A drone's camera gimbal hangs from this floor, which also shuts rain out of the electronics behind it. Datum: yaw axis; x across, y rearward, z up from the chassis top.

- Chassis: M2.5 threads at (±28, 65.5), z 0. Close the 1 mm gasket on its front edge, y 58, to 0.65 mm.
- Cover: post tips at (±38, 17), z 49.3, take 2.9 mm screws from below. Its walls stand 52.8 mm from the middle at the floor and 53.4 mm at the gasket; 3 mm foam between is squeezed to 2 mm.
- Four dampers at (±24, -14) and (±24, 18): 8 mm necks grip 1 mm sheet, underside z 36.3. Each gives 1.6 N/mm. On top they carry the gimbal's plate, underside z 45.4, which reaches to x ±30.5 and from y -20.5 to 24.5.
- A 31 mm yaw motor passes through. Its 2.5 mm pin, at radius 20.5 mm, is centred 102° from +x toward +y; stop it at ±96°.
- Circuit board: screws at (±29.5, 46), underside z 43.3.
- A 3 mm foam bulkhead stands across the floor, its front face at y 26.5, and shuts off the electronics up to the roof.
- Load: 0.23 kg; 28 N in hard landings.
- 12,000 a year.

The part joins a high floor to a low chassis and carries many posts, so I mould it in one piece. PA6-GF30 gives stiffness at the 1 mm thickness that the dampers grip.

A thin sheet alone would let the gimbal bounce. Two ribs, 8 mm high, run beside the dampers, a 5 mm cross rib joins them in front, and side ribs tie them to the edges. Rims rise 5 mm along both sides and give the foam a face 2 mm from the cover.

All three ribs stand 0.6 mm outside the edges of the gimbal's plate, so that it can sink between them. The two 8 mm ribs end only 0.1 mm lower than its underside, and the gimbal's weight alone sinks it 0.35 mm, a hard landing 4.4 mm. With the ribs 0.8 mm nearer the dampers, the plate would rest on them and the dampers would do nothing.

The 36 mm opening leaves 2.5 mm round the motor. An arc slot widens it for the pin, and the slot's ends are the yaw stops, so no extra piece is needed.

At the rear the floor steps down as a ribbed bulkhead to the chassis gasket. The cover's screws sit in hollow posts, open below, which keeps the walls thin and lets a driver in. The parting face follows the step.

The model, in CadQuery:

```python
"""Nose floor, in the aircraft's coordinates: the brief's datum lies at (0, YAW_Y, CHASSIS_TOP), with the axes the same way."""

import math
import cadquery as cq

WALL = 1
COVER_WALL = 1.1
DRAFT = 1
RIB_DRAFT = 0.6
SMALL_PILOT = 1.8
SMALL_BOSS = 4.6
LARGE_CLEAR = 3.2
CLEAR = {1.6: 1.8, 2: 2.3, 2.5: 2.8, 3: 3.3}
HALF_WIDTH = 54.5
BODY_FRONT = -112
BODY_CORNER = 8
CHASSIS_TOP = 112.7
GASKET_GAP = 0.65
COVER_RIM = CHASSIS_TOP + GASKET_GAP
ROOF_Z = 190
NOSE_TIP = -203.5
CHEEK_FROM = 18
FLOOR_Z, FLOOR_HOLE, FLOOR_POST, FLOOR_POST_TOP, FLOOR_FOOT = 149, 36, (38, -153), 162, (28, -104.5)
FLOOR_RIM, FLOOR_RIM_Y, FLOOR_GAP = (0.9, 155), (-178, -99.5), 2  # the rim's thickness at its top, and that top; its ends; the gap to the cover, in which the foam is squeezed by a third
NOSE_SEAL_Y = -143.5
YAW_Y = -170
STOP_PIN = (2.5, 12)
YAW_STOP = (20.5, 102, 96)
DAMPERS = [(24, -184), (24, -152)]
DAMPER_NECK = 8
DAMPER_BALL = 11.2
GIMBAL_BOARD_Y = -124
GIMBAL_BOARD_Z = 156
GIMBAL_HOLES_X = 29.5


def both(half):
    """The points of the left side, followed by those of the right."""
    return [*half, *((-x, y) for x, y in reversed(half))]


def oblong(x0, x1, y0, y1):
    return [(x0, y0), (x1, y0), (x1, y1), (x0, y1)]


def shrunk(points, by):
    """An outline with every side moved inward."""
    corners = [cq.Vector(x, y, 0) for x, y in points]
    turn = math.copysign(1, sum(a.cross(b).z for a, b in zip(corners, corners[1:] + corners[:1])))
    moved = []
    for before, corner, after in zip(corners[-1:] + corners[:-1], corners, corners[1:] + corners[:1]):
        m, n = (cq.Vector(0, 0, turn).cross(side).normalized() for side in (corner - before, after - corner))
        moved.append(corner + (m + n) * (by / (1 + m.dot(n))))
    return [(p.x, p.y) for p in moved]


def pad(points, start, end, draft):
    """An outline taken from one level to another; with draft it narrows on the way."""
    return (
        cq.Workplane("XY", origin=(0, 0, start))
        .polyline(points).close()
        .workplane(offset=end - start)
        .polyline(shrunk(points, lean(abs(end - start), draft))).close()
        .loft(ruled=True)
    )


def boss(places, d, start, end, draft=0):
    """Round posts, d across at their end; with draft they thicken toward their start."""
    height = abs(end - start)
    root = d / 2 + lean(height, draft)
    low, high = (root, d / 2) if end > start else (d / 2, root)
    post = cq.Solid.makeCone(low, high, height) if draft else cq.Solid.makeCylinder(d / 2, height)
    return (
        cq.Workplane("XY", origin=(0, 0, min(start, end)))
        .pushPoints(places)
        .eachpoint(lambda loc: post.moved(loc), True)
    )


def pilot(places, d, mouth, end):
    """Cored holes for tapping screws or inserts, d across where these grip."""
    return boss(places, d - 2 * lean(abs(end - mouth) - 3, RIB_DRAFT), mouth, end, RIB_DRAFT)


def sector(inner, outer, start, end, z, height):
    def at(r, angle):
        return r * math.cos(math.radians(angle)), r * math.sin(math.radians(angle))

    middle = (start + end) / 2
    return (
        cq.Workplane("XY", origin=(0, YAW_Y, z))
        .moveTo(*at(inner, start))
        .threePointArc(at(inner, middle), at(inner, end))
        .lineTo(*at(outer, end))
        .threePointArc(at(outer, middle), at(outer, start))
        .close()
        .extrude(height)
    )


def lean(height, draft=DRAFT):
    return height * math.tan(math.radians(draft))


def side_at(z):
    return HALF_WIDTH - lean(z - COVER_RIM)


def floor_edge(z):
    return side_at(z) - COVER_WALL - FLOOR_GAP


RIM_INSIDE = floor_edge(FLOOR_RIM[1]) - FLOOR_RIM[0]
GIMBAL_BOARD_SCREWS = both([(GIMBAL_HOLES_X, GIMBAL_BOARD_Y)])
FLOOR_HALF = floor_edge(FLOOR_Z + WALL)
FLOOR_PLAN = both([(CHEEK_FROM + 3, NOSE_TIP + 4.4), (FLOOR_HALF, NOSE_TIP + 12.4), (FLOOR_HALF, BODY_FRONT + BODY_CORNER), (HALF_WIDTH - BODY_CORNER, BODY_FRONT)])


def floor_form(inset=0):
    """The space behind the bulkhead and above the nose floor, as seen from below."""
    reach = 20
    plan = both([(HALF_WIDTH - BODY_CORNER, BODY_FRONT), (HALF_WIDTH - BODY_CORNER + reach, BODY_FRONT + reach), (HALF_WIDTH + reach, BODY_FRONT + 2 * reach)])
    above = (
        cq.Workplane("XY", origin=(0, 0, FLOOR_Z + inset))
        .polyline(oblong(-90, 90, NOSE_TIP - reach, BODY_FRONT + 2 * reach)).close()
        .extrude(ROOF_Z - FLOOR_Z - inset)
    )
    return pad(shrunk(plan, inset), COVER_RIM + inset, FLOOR_Z + inset, -DRAFT).union(above)


def floor_rims():
    """A wall along each edge of the floor and down behind each corner of the bulkhead, parallel to the cover's skirt."""
    top, foot = FLOOR_RIM[1], RIM_INSIDE - lean(FLOOR_RIM[1] - COVER_RIM, RIB_DRAFT)
    front, back = FLOOR_RIM_Y

    def end_at(z):
        return back + lean(top - z) - 0.5 / math.cos(math.radians(DRAFT))

    beyond = (
        cq.Workplane("YZ")
        .polyline([(end_at(COVER_RIM - 1), COVER_RIM - 1), (back + 10, COVER_RIM - 1), (back + 10, top + 1), (end_at(top + 1), top + 1)]).close()
        .extrude(HALF_WIDTH + 10)
    )
    return (
        cq.Workplane("XZ", origin=(0, back, 0))
        .polyline([(foot, COVER_RIM), (floor_edge(COVER_RIM), COVER_RIM), (floor_edge(top), top), (RIM_INSIDE, top)]).close()
        .extrude(back - front)
        .cut(beyond)
        .mirror("YZ", union=True)
        .intersect(floor_form())
    )


top = FLOOR_Z + WALL
floor = (
    pad([*FLOOR_PLAN[:3], (FLOOR_FOOT[0] + 14, FLOOR_FOOT[1] + 4), (-FLOOR_FOOT[0] - 14, FLOOR_FOOT[1] + 4), *FLOOR_PLAN[-3:]], top, COVER_RIM, -DRAFT)
    .intersect(floor_form())
    .cut(floor_form(WALL))
)
for x in (-40, -12, 12, 40):
    rib = (
        cq.Workplane("XY", origin=(0, 0, COVER_RIM + WALL))
        .polyline(oblong(x - 0.9, x + 0.9, BODY_FRONT + 0.7, BODY_FRONT + 10)).close()
        .workplane(offset=FLOOR_Z - COVER_RIM - WALL)
        .polyline(oblong(x - 0.5, x + 0.5, BODY_FRONT, BODY_FRONT + 2)).close()
        .loft(ruled=True)
    )
    floor = floor.union(rib)
floor = floor.union(floor_rims())

# ribs from the posts out to the front dampers, 0.6 outside the gimbal's plate, which sinks between them
x, post_y, front = DAMPERS[0][0] + DAMPER_BALL / 2 + 1.5, FLOOR_POST[1], DAMPERS[0][1] - DAMPER_BALL / 2 - 2.8
for side in (1, -1):
    floor = floor.union(pad(oblong(side * x, side * (x + 1.1), front, NOSE_SEAL_Y - 0.2), top, top + 8, RIB_DRAFT))
    floor = floor.union(pad(oblong(side * (x + 0.5), side * (RIM_INSIDE + 0.5), post_y - 0.55, post_y + 0.55), top, top + 4.8, RIB_DRAFT))

radius, angle, swing = YAW_STOP
reach = swing + math.degrees(STOP_PIN[0] / 2 / radius)
floor = (
    floor
    .union(pad(oblong(-x - 0.5, x + 0.5, front + 0.2, front + 1.3), top, top + 5, RIB_DRAFT))
    .union(boss(both([FLOOR_FOOT]), 6, COVER_RIM, CHASSIS_TOP))
    .union(boss(both([FLOOR_POST]), 6.3 + 2 * 1.2, top, FLOOR_POST_TOP, DRAFT))
    .union(boss(GIMBAL_BOARD_SCREWS, SMALL_BOSS, top, GIMBAL_BOARD_Z, DRAFT))
    .cut(pilot(GIMBAL_BOARD_SCREWS, SMALL_PILOT, GIMBAL_BOARD_Z, FLOOR_Z + 1))
    .cut(boss(both([FLOOR_POST]), 6.3, FLOOR_Z, FLOOR_POST_TOP - WALL, DRAFT))
    .cut(boss(both([FLOOR_POST]), LARGE_CLEAR, FLOOR_POST_TOP - WALL, FLOOR_POST_TOP))
    .cut(boss([(0, YAW_Y)], FLOOR_HOLE, FLOOR_Z, FLOOR_Z + WALL))
    .cut(sector(FLOOR_HOLE / 2 - 1, radius + 3, angle - reach, angle + reach, FLOOR_Z, WALL))
    .cut(boss(both(DAMPERS), DAMPER_NECK, FLOOR_Z, FLOOR_Z + WALL))
    .cut(boss(both([FLOOR_FOOT]), CLEAR[2.5], CHASSIS_TOP, COVER_RIM + WALL))
)

result = floor
```
